Each conveyor leg has a fixed lower part and a sliding upper part. Design the upper part, 1,800 a year, one piece for all legs. Heights are above the floor.

- It slides inside a channel 57.4 mm wide and 32 mm deep inside, open on one face, whose top is at 468 mm. M10 bolts pass through slots in that channel's web, from 166 to 292 and from 334 to 456 mm.
- At the top it hangs on a plate with a pivot bolt and, 46 mm above that, a locking bolt in an arc, both M10. The locking bolt is at 550 mm on low legs and 656 mm on high ones.
- The leg can tilt. A flange lies 78 mm above the pivot.
- Cross ties bolt on at hole pairs 92 mm apart.
- Load: 4.0 kN, on the middle legs. Indoors.

One row of holes can serve pivot, lock, ties and height setting if its pitch suits them all. At 46 mm, neighbouring holes match pivot and lock, and every second one matches the ties. Twelve 11 mm holes reach down to the lower slots on both leg heights.

The section is a channel folded from 3.04 mm S235, 55.8 mm wide, with 1.6 mm of play in the lower part. Its flanges are 32 mm deep and end flush with that part's edges.

The piece is 546 mm long and ends 20 mm beyond its outer holes. When the leg tilts, its top corners swing at 72 mm round the pivot and pass under the flange at 78 mm.

If one bolt carried all 4.0 kN, the hole's edge would see 4,000 / (10 × 3.04) = 132 MPa, below the steel's yield point of 235 MPa. Laser cutting and two folds suffice.

CAD program (build123d, mm):

```python
"""Upright. Nests in the lower leg; y counts from its first hole."""

from build123d import *

INCH = 25.4
GAUGE = 3.04  # 11 gauge
BEND = 2 * GAUGE  # outside radius
HOLE_M10 = 11
LEG_PITCH, LEG_HOLES, LEG_END = 46, 12, 20
LEG_W = 2.5 * INCH
LEG_FLANGE = 35
LEG_PLAY = 1.6


def flange(start, end, height, t=GAUGE, past=(0, 0), angle=90):
    """A bend and its leg. The web lies on z = 0 to the left of the edge from start to end; stood upright, the leg rises to height, and it runs past the bend's two ends."""
    start, end = Vector(start), Vector(end)
    along, length = (end - start).normalized(), (end - start).length
    section = Plane(origin=end, x_dir=along.cross(Vector(0, 0, 1)), z_dir=-along)
    knee = Pos(0, 2 * t) * Rot(0, 0, angle - 90)
    with BuildPart() as bent:
        with BuildSketch(section):
            with Locations((0, 2 * t)):
                Circle(2 * t)
                Circle(t, mode=Mode.SUBTRACT)
            Rectangle(2 * t, 2 * t, align=Align.MIN, mode=Mode.INTERSECT)
            with Locations(knee):
                Rectangle(3 * t, 3 * t, align=Align.MIN, mode=Mode.SUBTRACT)
        extrude(amount=length)
        with BuildSketch(section.offset(-past[1])):
            with Locations(knee * Pos(t, 0)):
                Rectangle(t, height - 2 * t, align=Align.MIN)
        extrude(amount=length + sum(past))
    return bent.part


def panel(x0, x1, y0, y1, corner=0):
    """A rectangle between these edges, its corners cut off where two bends meet."""
    with BuildSketch() as face:
        with Locations((x0, y0)):
            Rectangle(x1 - x0, y1 - y0, align=Align.MIN)
        if corner:
            chamfer(face.vertices(), corner)
    return face.sketch


def leg_channel(width, height, bottom, top):
    x = width / 2 - BEND
    with BuildPart() as channel:
        extrude(panel(-x, x, bottom, top), amount=GAUGE)
        add(flange((x, bottom), (x, top), height))
        add(flange((-x, top), (-x, bottom), height))
    return channel.part


with BuildPart() as upright:
    add(leg_channel(LEG_W - 2 * GAUGE - LEG_PLAY, LEG_FLANGE - GAUGE, -(LEG_HOLES - 1) * LEG_PITCH - LEG_END, LEG_END))
    with Locations(*[(0, -k * LEG_PITCH) for k in range(LEG_HOLES)]):
        Cylinder(HOLE_M10 / 2, 2 * BEND, mode=Mode.SUBTRACT)

result = upright.part
```
